Ten a year are needed of the rear cradle that holds an underwater vehicle's aluminium hull in its frame, in fresh and sea water. From the hull's axis and the cradle's forward face: the hull lies in a rubber strip of 118.5 mm outer radius, centred 44 mm aft; a strap over it ends in feet with 5.5 mm holes, 127 mm to each side and 61 mm below the axis. Two posts with M6 threaded tops end 108 mm below, 85 mm to each side and 24 mm aft. On the forward face, a guard bracket on each side has 6.6 mm holes at 102 mm out, 97 mm down and at 128 mm out, 71 mm down; it brings 200 N vertically, 283 mm out. A tether clamp seats 150.5 mm below the axis, with screws 10 mm to each side and 48 mm aft. Lifting puts 460 N on the cradle. Motors and their clamps leave 155 mm to each side.

Everything meets in one block, so I mill it from acetal plate. Acetal needs no paint and does not corrode against the aluminium hull.

The block is 55 mm long, which takes in the strap, posts and tether clamp's screws. It is 280 mm wide, enough for the strap's screws and still clear of the motors. The cradle is cut to 118 mm radius, which squeezes the rubber strip by 0.5 mm.

The post screws go in from above. Their seats leave 10 mm of acetal under the washers, and the heads lie below the cradle's surface, clear of the hull. A central keel reaches down to the tether clamp.

The guard load decides the threads. It acts 168 mm outboard of its two screws, which are 37 mm apart, so each sees about 200 × 168 / 37 = 910 N sideways from the moment. With its 100 N share of the load itself, the outer one sees about 990 N. The M6 threads are 21 mm deep. Over 19 mm of screw the pressure averages 8.7 MPa, about 35 MPa at the mouth: acceptable.

The model, in CadQuery:

```python
"""Aft saddle."""

import cadquery as cq

PITCH = {3: 0.5, 4: 0.7, 5: 0.8, 6: 1.0}
CLEAR = {3: 3.4, 4: 4.5, 5: 5.5, 6: 6.6}
AXIS_Z = 258
HULL_R = 115
POST_X = (-252, 205)
POST_Y = 85
SADDLE_X, SADDLE_T, SADDLE_Y, SADDLE_TOP, SADDLE_FOOT, SADDLE_SEAT = (-296, 181), 55, 140, 197, 150, 10
STRAP_X = (-287, 225, 284)
LINER_T = 3
STRAP_BOLT_Y = 127
STRAP_R = HULL_R + LINER_T
GUARD_STAY_BOLTS = [(102, 161), (128, 187)]
POD_Z = 94
TETHER_CLAMP_X, TETHER_CLAMP, TETHER_BOLT_Y = 229, (30, 34, 13.5), 10  # DIN 3015 clamp for a 12 mm tether
SIDES = (-1, 1)


def mirrored(half):
    """The corners of an outline that is symmetric about u = 0."""
    return [*half, *[(-u, v) for u, v in reversed(half)]]


def tap(body, face, places, m, depth):
    """A blind thread, drilled three pitches deeper."""
    body = body.copyWorkplane(face).pushPoints(places).hole(m, depth)
    return body.copyWorkplane(face).pushPoints(places).hole(m - PITCH[m], depth + 3 * PITCH[m])


k = 1

top, foot, keel = SADDLE_TOP - AXIS_Z, SADDLE_FOOT - AXIS_Z, POD_Z + TETHER_CLAMP[2] - AXIS_Z

block = (
    cq.Workplane("YZ")
    .polyline(mirrored([(22, keel), (68, foot), (SADDLE_Y, foot), (SADDLE_Y, top)]))
    .close()
    .extrude(SADDLE_T)
)
block = block.edges("|X").edges("<<Y[-2] or >>Y[-2]").fillet(12)
block = block.edges("|X").edges("<Y or >Y").fillet(3)
block = block.edges("|X").edges("<Z").fillet(4)
block = block.cut(cq.Workplane("YZ").circle(STRAP_R).extrude(SADDLE_T))

# post bolts, with their heads sunk to the seats
block = (
    block.copyWorkplane(cq.Workplane("XY", origin=(0, 0, foot + SADDLE_SEAT + 40)))
    .pushPoints([(POST_X[k] - SADDLE_X[k], s * POST_Y) for s in SIDES])
    .cboreHole(CLEAR[6], 13, 40, SADDLE_SEAT + 40)
)

# strap bolts
block = tap(
    block,
    cq.Workplane("XY", origin=(0, 0, top)),
    [(STRAP_X[k] - SADDLE_X[k], s * STRAP_BOLT_Y) for s in SIDES],
    5,
    17,
)

# guard stay bolts
block = tap(
    block,
    cq.Workplane("ZY"),
    [(z - AXIS_Z, s * y) for s in SIDES for y, z in GUARD_STAY_BOLTS],
    6,
    21,
)

# tether clamp bolts
block = tap(
    block,
    cq.Workplane("YX", origin=(0, 0, keel)),
    [(s * TETHER_BOLT_Y, TETHER_CLAMP_X - SADDLE_X[k]) for s in SIDES],
    6,
    21,
)

result = block
```
